We need the board under the padded seat of a children's therapy machine. The child sits on it for transfer, then it swings down out of the way on two arms.

Datum: the arms' hinge axis, on the machine's centreline. The arms are 12 mm thick, centred 43 mm to either side. Their flat tops lie 6 mm below the axis and run from 42 to 260 mm ahead of it. Each has M5 threads 90 and 230 mm ahead. A 20 mm foam pad is glued on top and will be cut to your outline; its fabric cover is drawn down over the board's edge and glued there.

The worst load is a child dropping onto it: 1,000 N, 220 mm ahead of the axis. The leg supports on either side leave 306 mm between them at their closest. Indoor use, cleaned often. Quantity: 20 a year.

This is a flat plate with two lines of support, so I laser cut it from 4 mm 5052-H32 sheet and anodise it black.

The width is 280 mm, which leaves 12 mm to each leg support with 1 mm of fabric on the edge. It runs from 55 to 315 mm ahead of the hinge, so the load point lies well inside it. Corners of 25 mm radius let the cover draw round without sharp folds.

The board overhangs each arm by 91 mm. If 1,000 N spreads evenly over the width, that strip carries 325 N at about 45 mm, or 14.8 N m. Over the full 260 mm length this is 21 MPa. Even if only half the length works it is 43 MPa, far below the sheet's yield.

Four countersunk M5 screws hold it, flush under the foam. Their cones are 2.85 mm deep, so 4 mm sheet keeps 1.15 mm beneath them; 3 mm would leave almost nothing.

The part in CadQuery (millimetres):

```python
"""Seat board. x = 0 and y = 0 lie on the brief's datum, with -y ahead; z = 0 is the underside, on the arms' tops, 6 mm below the hinge axis."""

import cadquery as cq

BOTH = (1, -1)
CLEAR = {3: 3.4, 4: 4.5, 5: 5.5, 6: 6.6, 8: 9, 10: 11}  # ISO 273, medium
SEAT_W = 280
SEAT_FRONT = -315
SEAT_REAR = -55
SEAT_T = 4
SEAT_ARM_X = 37
SEAT_ARM_T = 12
SEAT_SCREW_YS = (-230, -90)
SEAT_SCREWS = [(s * (SEAT_ARM_X + SEAT_ARM_T / 2), y) for s in BOTH for y in SEAT_SCREW_YS]


def countersunk(body, points, d):
    """For ISO 10642 heads."""
    return body.pushPoints(points).cskHole(CLEAR[d], 2.24 * d, 90)


board = (
    cq.Workplane("XY")
    .center(0, (SEAT_FRONT + SEAT_REAR) / 2)
    .rect(SEAT_W, SEAT_REAR - SEAT_FRONT)
    .extrude(SEAT_T)
    .edges("|Z")
    .fillet(25)
)
board = countersunk(board.faces(">Z").workplane(origin=(0, 0, SEAT_T)), SEAT_SCREWS, 5)

result = board
```
